A robot built of snap-together pieces carries two small circuit boards in its floor, each with a reflective sensor that looks down at a line. I need the board's outline and holes; 4,000 a year.

Put the datum at the board's middle. Three forked joints hold it: one at the middle of the lower edge, y = −13, and one on each side at x = ±9.75, y = −3.25. Beyond the upper edge there are 2.4 mm of free room, then the robot's nose.

Each fork has two half-round lobes of 4 mm radius, 1.7 mm apart. Barbs narrow the gap to 1.1 mm, with their crest 3.25 mm from the joint's face and a back sloping at 30 degrees. That face has a groove 0.3 mm deep and 1.7 mm wide. The board should click in by hand with less than 30 N and not rattle.

The sensor sits at y = 7, with two pegs of 1.6 × 1.4 mm, 3.8 mm apart along y, and four leads to solder. A three-pin plug goes on the back. Its header is 7.9 mm wide and 4.5 mm high, with its middle at y = −3.2 and its pins 2 mm apart at y = −3.75.

Three forks set the width at 19.5 mm and the lower edge. The length of 26 mm puts the sensor on the free end, away from the lobes. FR4 of 1.6 mm enters the 1.7 mm gap and carries the circuit itself, so no holder is needed.

At each fork a slot of 7 × 1.2 mm takes the barbs. Its near edge lies 3.05 mm from the board's edge. There the barbs rest on their sloping backs and keep pulling the board inward, which stops the rattle. A tongue 0.3 mm high at each grip is drawn into the joint's groove.

To enter, the board spreads each lobe by (1.6 − 1.1)/2 = 0.25 mm. I estimate 27 N for that, to be tested.

Boards sold as 1.6 mm vary by about 10%, from 1.44 to 1.76 mm. The thickest of these wouldn't enter the 1.7 mm gap, so the order asks for a thickness of 1.45 to 1.65 mm. That is closer than usual, and the board's maker must agree to it. With the slots' near edge at 2.9 mm, which would do for a board of just 1.6 mm, the thinnest would sit 0.05 mm loose. At 3.05 mm the barbs hold a board of 1.45 mm without play, even with a slot cut 0.1 mm too near the edge. A board of 1.65 mm spreads each lobe by 0.275 mm, which takes 27 × 0.275/0.25 = 29.7 N: just under the limit, so test that one.

Two 2.5 mm holes take the sensor's pegs, whose diagonal is 2.1 mm. Between the side slots, 11 mm of board stays free for the plug's header.

Three holes of 0.8 mm take the header's pins, at x = −2, 0 and 2 and y = −3.75.

The four holes for the sensor's leads are still missing from the program, so the sensor can't be soldered to the board as drawn. The brief gives neither the places of the leads nor their size. I ask the lead engineer for the sensor's data sheet, and to hold the order until the four holes are placed and sized by it.

CAD program (FreeCAD, mm):

```python
"""Line board. The origin is at the middle of its back; the sensor goes on the other face, at z = 1.6."""

import math
import FreeCAD as App
import Part
from FreeCAD import Vector

sin, cos = lambda a: math.sin(math.radians(a)), lambda a: math.cos(math.radians(a))
tan = lambda a: sin(a) / cos(a)
TILE = 19.5
THICK = 3.5
PITCH = TILE + THICK
BARB_GAP = 1.1
BARB_CREST = 3.25
CATCH = 30
DRAW = 0.1  # on the thinnest board the barbs stop this far short of rest, and draw it against the joint
GROOVE = 0.3  # along each fork, for the edge of a board
BOARD, THINNEST = 1.6, 1.45  # to be ordered with a thickness of 1.45 to 1.65
MODULE_SIDE, BOARD_R = 24.5, 1.5
BARB_SLOT, TONGUE = (7, 1.2), 11  # a fork's barbs click into the slot, and draw the tongue into the joint's groove
SOUND_Y, BUTTON_Y, HUMIDITY_Y = 1.5 * PITCH + (MODULE_SIDE + 0.3) / 2, 1.5 * PITCH - (MODULE_SIDE + 0.3) / 2, -28
OBSTACLE_HEIGHT = 22.5
LINE_LENGTH, REFLEX_AT, REFLEX_PEGS, REFLEX_PEG_HOLE = 26, (0, 7), 3.8, 2.5  # Vishay TCRT5000; the holes for its four leads are still to come, from its data sheet
HEADER_PINS_AT, HEADER_PITCH, HEADER_HOLE = (0, -3.75), 2, 0.8  # three pins, soldered through the board


def seat(thickness):
    """How far from the joint's face the slot's catching edge lies, in a board of that thickness."""
    return BARB_CREST - (thickness - BARB_GAP) / 2 / tan(CATCH) + DRAW


def tile_edges(corners):
    """The middle of each edge of a tile (a flat snap piece with sides of TILE), with x pointing out."""
    out = App.Placement(Vector(TILE / 2 / math.tan(math.pi / corners), 0, 0), App.Rotation())
    return [App.Placement(Vector(), App.Rotation(Vector(0, 0, 1), k * 360 / corners)) * out for k in range(corners)]


MODULES = {  # width, height, and how far the fork under its lower edge stands off the middle
    "Sound": (MODULE_SIDE, MODULE_SIDE, SOUND_Y - 2 * PITCH),
    "Button": (MODULE_SIDE, MODULE_SIDE, BUTTON_Y - PITCH),
    "Humidity": (MODULE_SIDE, MODULE_SIDE, HUMIDITY_Y + PITCH),
    "Line": (TILE, LINE_LENGTH, 0),
    "Obstacle": (TILE, OBSTACLE_HEIGHT, 0),
}


def grips(kind):
    """Where forks grip a sensor board, with x pointing out: at its lower edge, and at both sides if it is as wide as a tile."""
    width, height, shift = MODULES[kind]
    sides = [App.Placement(Vector(0, (TILE - height) / 2, 0), App.Rotation()) * edge for edge in tile_edges(4)[::2]]
    lower = App.Placement(Vector(shift, -height / 2, 0), App.Rotation(Vector(0, 0, 1), -90))
    return [lower, *(sides if width == TILE else [])]


def module_board(kind):
    """A board that stands in for a tile."""
    width, height = MODULES[kind][:2]
    board = Part.makeBox(width, height, BOARD, Vector(-width / 2, -height / 2, 0))
    board = board.makeFillet(BOARD_R, [e for e in board.Edges if e.BoundBox.ZLength > BOARD / 2])

    points = [(0, -TONGUE / 2), (GROOVE, 1 - TONGUE / 2), (GROOVE, TONGUE / 2 - 1), (0, TONGUE / 2), (0, -TONGUE / 2)]
    tongue = Part.Face(Part.makePolygon([Vector(x, y, 0) for x, y in points])).extrude(Vector(0, 0, BOARD))

    r = BARB_SLOT[1] / 2
    x, y = -seat(THINNEST) - r, BARB_SLOT[0] / 2 - r
    slot = Part.Face(Part.Wire([
        Part.LineSegment(Vector(x + r, -y, 0), Vector(x + r, y, 0)).toShape(),
        Part.Arc(Vector(x + r, y, 0), Vector(x, y + r, 0), Vector(x - r, y, 0)).toShape(),
        Part.LineSegment(Vector(x - r, y, 0), Vector(x - r, -y, 0)).toShape(),
        Part.Arc(Vector(x - r, -y, 0), Vector(x, -y - r, 0), Vector(x + r, -y, 0)).toShape(),
    ])).extrude(Vector(0, 0, BOARD))

    places = [grip.toMatrix() for grip in grips(kind)]
    board = board.multiFuse([tongue.transformed(m) for m in places]).removeSplitter()
    return board.cut([slot.transformed(m) for m in places])


holes = []
for side in (-1, 1):
    at = Vector(REFLEX_AT[0], REFLEX_AT[1] + side * REFLEX_PEGS / 2, 0)
    holes.append(Part.makeCylinder(REFLEX_PEG_HOLE / 2, BOARD, at))
for pin in (-1, 0, 1):
    at = Vector(HEADER_PINS_AT[0] + pin * HEADER_PITCH, HEADER_PINS_AT[1], 0)
    holes.append(Part.makeCylinder(HEADER_HOLE / 2, BOARD, at))

result = module_board("Line").cut(holes)
Part.show(result)
```
